This is the upright shaft on which the single front wheel of a street sweeper steers. Heights are from the top face of the wheel's fork, which has a 40.3 mm centre hole and six M8 threads on an 88 mm circle. Two 6208 bearings (40 mm bore, 18 mm wide) stand at 54.3 to 72.3 and 134.3 to 152.3 mm, with a spacer between their inner rings. A steering gear of 32 mm bore sits from 152.3 to 180.3 mm, on a 10 × 8 × 25 key, and is clamped from above by an M10 screw and washer. The road is 331 mm below the datum. The wheel carries 2600 N, takes 1300 N sideways at the road, and is steered with up to 190 N m. Yearly need: 200.

Side force at the road governs. At the lower bearing's shoulder the lever is 385 mm, so 1300 N gives 500 N m; on 40 mm diameter, with 6280 mm³, that is 80 MPa. C45 has room for twice that in a kerb knock. But side force comes from left and right in turn, and could start a crack in a sharp corner at that shoulder. The corner therefore has a 1 mm radius; the 6208's inner ring, with its 1.1 mm corner, still seats on the shoulder.

I turn it from bar between chuck and centre. A 110 mm flange, 12 mm thick, takes six M8 screws, and a 6 mm long spigot centres it in the fork. The shaft tapers from 60 to 50 mm, and the 50 mm shoulder carries the lower inner ring. Above it come 40 mm for both bearings and 32 mm for the gear.

The bearing seat stops 1 mm below the upper ring's top, and the shaft ends 1 mm below the gear's top. The end screw therefore clamps gear, rings and spacer in one stack against the shoulder. The keyway's flank sees 190 N m / 16 mm = 11.9 kN over 15 × 5 mm, or 158 MPa.

The part in FreeCAD (millimetres):

```python
"""Spindle. z runs up from the road; the top face of the fork, from which the brief measures, is at FORK_TOP, 330.7."""

import math
import FreeCAD as App
import Part
from FreeCAD import Vector

T13 = 12.7
CLEAR = {3: 3.4, 4: 4.5, 5: 5.5, 6: 6.6, 8: 9, 10: 11}
PITCH = {3: 0.5, 4: 0.7, 5: 0.8, 6: 1, 8: 1.25, 10: 1.5}
FORK_Z = 318
FORK_TOP = FORK_Z + T13
SPINDLE_CIRCLE = 88
BEARING_LOW, BEARING_HIGH = 385, 483
SEAT_FILLET = 1  # at the lower bearing's shoulder; the 6208's own corner is 1.1
GEAR_TO = 511
GEAR_SEAT = (32, BEARING_HIGH + 13, (25, 10), 11)  # DIN 6885 A: shaft, middle, length and width, floor


def ring(d, count, start=0):
    return [(d / 2 * math.cos(math.radians(start + 360 * k / count)), d / 2 * math.sin(math.radians(start + 360 * k / count))) for k in range(count)]


def disc(d, z0, z1, at=((0, 0),)):
    return [Part.makeCylinder(d / 2, z1 - z0, Vector(x, y, z0)) for x, y in at]


def turned(*profile):
    """Revolves a profile of (diameter, z) about z; a third number chamfers that corner."""
    corners, points = [Vector(p[0] / 2, 0, p[1]) for p in profile], []
    for k, (p, here) in enumerate(zip(profile, corners)):
        near = (corners[k - 1], corners[(k + 1) % len(corners)])
        points += [here + (other - here).normalize() * p[2] for other in near] if len(p) == 3 else [here]
    face = Part.Face(Part.makePolygon(points + [points[0]]))
    return face.revolve(Vector(0, 0, 0), Vector(0, 0, 1), 360)


def tapped(d, z, depth):
    """Blind tapped hole from the face at z; depth is negative downward. The tap drill runs three pitches on."""
    sign, core = math.copysign(1, depth), d - PITCH[d]
    floor = z + depth + sign * 3 * PITCH[d]
    return turned((0, z), (d, z), (d, z + depth), (core, z + depth), (core, floor), (0, floor + sign * 0.3 * core))


def keyseat(shaft, at, size, floor):
    """A slot with round ends: overall length and width."""
    length, width = size
    r = width / 2
    low, high = at - length / 2 + r, at + length / 2 - r
    a, b = Vector(floor, -r, low), Vector(floor, -r, high)
    c, d = Vector(floor, r, high), Vector(floor, r, low)
    outline = Part.Wire([
        Part.LineSegment(a, b).toShape(),
        Part.Arc(b, Vector(floor, 0, high + r), c).toShape(),
        Part.LineSegment(c, d).toShape(),
        Part.Arc(d, Vector(floor, 0, low - r), a).toShape(),
    ])
    return Part.Face(outline).extrude(Vector(shaft - floor, 0, 0))


top = GEAR_TO - 1
part = turned((0, FORK_TOP - 6), (40, FORK_TOP - 6, 1), (40, FORK_TOP), (110, FORK_TOP, 0.5), (110, FORK_TOP + 12, 1), (60, FORK_TOP + 12), (50, FORK_TOP + 20), (50, BEARING_LOW, 0.3), (40, BEARING_LOW),
              (40, BEARING_HIGH - 1, 1), (31.98, BEARING_HIGH - 1), (31.98, top, 1), (0, top))
shoulder = [e for e in part.Edges if isinstance(e.Curve, Part.Circle)
            and abs(e.Curve.Center.z - BEARING_LOW) < 0.1 and abs(e.Curve.Radius - 20) < 0.1]
part = part.makeFillet(SEAT_FILLET, shoulder)
for hole in disc(CLEAR[8], FORK_TOP, FORK_TOP + 12, ring(SPINDLE_CIRCLE, 6)):
    part = part.cut(hole)
part = part.cut(keyseat(*GEAR_SEAT))
part = part.cut(tapped(10, top, -22))

result = part
Part.show(result)
```
